This lid closes a small polycarbonate water tank and shows through the top deck of a window cleaning robot, where the user fills it. In coordinates from the robot's centre and the glass, the tub's rim lies at z = 40.2, has 1.8 mm walls, and runs through (50, -67), (67, -67), (109.5, -82), (109.5, -113.9) and (50, -113.9), with 4.5 mm corners. The deck spans z = 43 to 45. Its opening has corners at (62.85, -69.2), (106.15, -84.4), (106.15, -101.45) and (62.85, -101.45), rounded in that order by radii of 2.65, 1.65, 4.15 and 4.15 mm, and the lid should end flush with the deck. A foam seal lies on the lid round that opening and needs 1 mm of gap. The bottle's spout is 8 mm. A rubber plug closes a 9 mm hole at (90.5, -92.3) and is tied to a 3.6 mm hole at (74.5, -92.3); both holes must be 3 mm long. The joint to the tub must be watertight on an upright pane. Yearly need: 50,000.

The lid is injection moulded in tinted polycarbonate, so it welds to the tub and the water level can be seen. A 1.8 mm plate follows the tub's outline and ends at z = 42, which leaves the foam its 1 mm under the deck.

For the weld, a ridge 0.5 mm wide and 0.3 mm high runs round the middle of the rim and melts into it. Inside the ridge a tongue 1.2 mm deep locates the lid with 0.1 mm of play.

The window part rises to z = 45, 0.15 mm clear of the deck's opening. It is hollow below, so its top is also 1.8 mm; a solid block would sink as it cooled. That is too thin for the plug's 3 mm holes, so a collar hangs below each. Both holes have a 45 degree lead-in, which helps the rubber enter.

CAD program (CadQuery, mm):

```python
"""Small tank lid."""

from math import radians, tan
import cadquery as cq

RIDGE_W = 0.5
RIDGE_H = 0.3
DECK_Z = 45
SMALL_WINDOW = [(63, -69.4, 2.5), (106, -84.5, 1.5), (106, -101.3, 4), (63, -101.3, 4)]  # x, y, corner radius
PORT_D = 9
ANCHOR_D = 3.6
ANCHOR_X = -16
PORT_L = 3
TANK_T, TANK_Z, TANK_KNEE_Z, TANK_RIM_Z = 1.8, 21.5, 38, 40.2
NOZZLE_ANGLE, NOZZLE_Y = 130, 107  # the atomiser's face to the tank's floor
NOZZLE_Z = (TANK_Z + TANK_KNEE_Z) / 2
TANK_X, TANK_BACK = (50, 109.5), 67  # x from, to, the back wall's distance from the middle
TANK_R = 4.5
PORT = (90.5, -92.3)


def at_z(z):
    return cq.Workplane("XY", origin=(0, 0, z))


def window(z, height, grow=0):
    """The part of a tank that shows through the deck."""
    plan = at_z(z).polyline([corner[:2] for corner in SMALL_WINDOW]).close()
    if grow:
        plan = plan.offset2D(grow, "intersection")
    body = plan.extrude(height)
    for x, y, r in SMALL_WINDOW:
        corner = cq.selectors.NearestToPointSelector((x, y, z + height / 2))
        body = body.edges("|Z").edges(corner).fillet(max(r + grow, 0.6))
    return body


def tank_plan(inset=0):
    """The tank's rounded outline at the rim."""
    x0, x1 = TANK_X
    front = NOZZLE_Y + (TANK_KNEE_Z - NOZZLE_Z) / tan(radians(180 - NOZZLE_ANGLE))
    points = [(x0, -front), (x1, -front), (x1, -TANK_BACK - 15), (x0 + 17, -TANK_BACK), (x0, -TANK_BACK)]
    # in by the corner radius, and back out with round corners
    return at_z(TANK_RIM_Z).polyline(points).close().offset2D(-TANK_R).offset2D(TANK_R - inset)


top = TANK_RIM_Z + TANK_T
anchor = (PORT[0] + ANCHOR_X, PORT[1])

lid = tank_plan().extrude(TANK_T)

# a tongue locates it for welding
tongue = tank_plan(TANK_T + 0.1).extrude(-1.2).cut(tank_plan(TANK_T + 1.4).extrude(-1.2))
lid = lid.union(tongue)

# the ridge that melts
ridge = (
    tank_plan((TANK_T - RIDGE_W) / 2)
    .extrude(-RIDGE_H, taper=35)
    .cut(tank_plan((TANK_T + RIDGE_W) / 2).extrude(-RIDGE_H, taper=-35))
)
lid = lid.union(ridge)

lid = lid.union(window(top, DECK_Z - top).faces(">Z").edges().chamfer(0.3))
lid = lid.cut(window(TANK_RIM_Z, DECK_Z - TANK_T - TANK_RIM_Z, -TANK_T))

for at, d in ((PORT, PORT_D), (anchor, ANCHOR_D)):
    boss = at_z(DECK_Z - PORT_L).pushPoints([at]).circle(d / 2 + 1.3).extrude(PORT_L - 1)
    lid = lid.union(boss)
    lid = lid.copyWorkplane(at_z(DECK_Z)).pushPoints([at]).cskHole(d, d + 0.8, 90)

result = lid
```
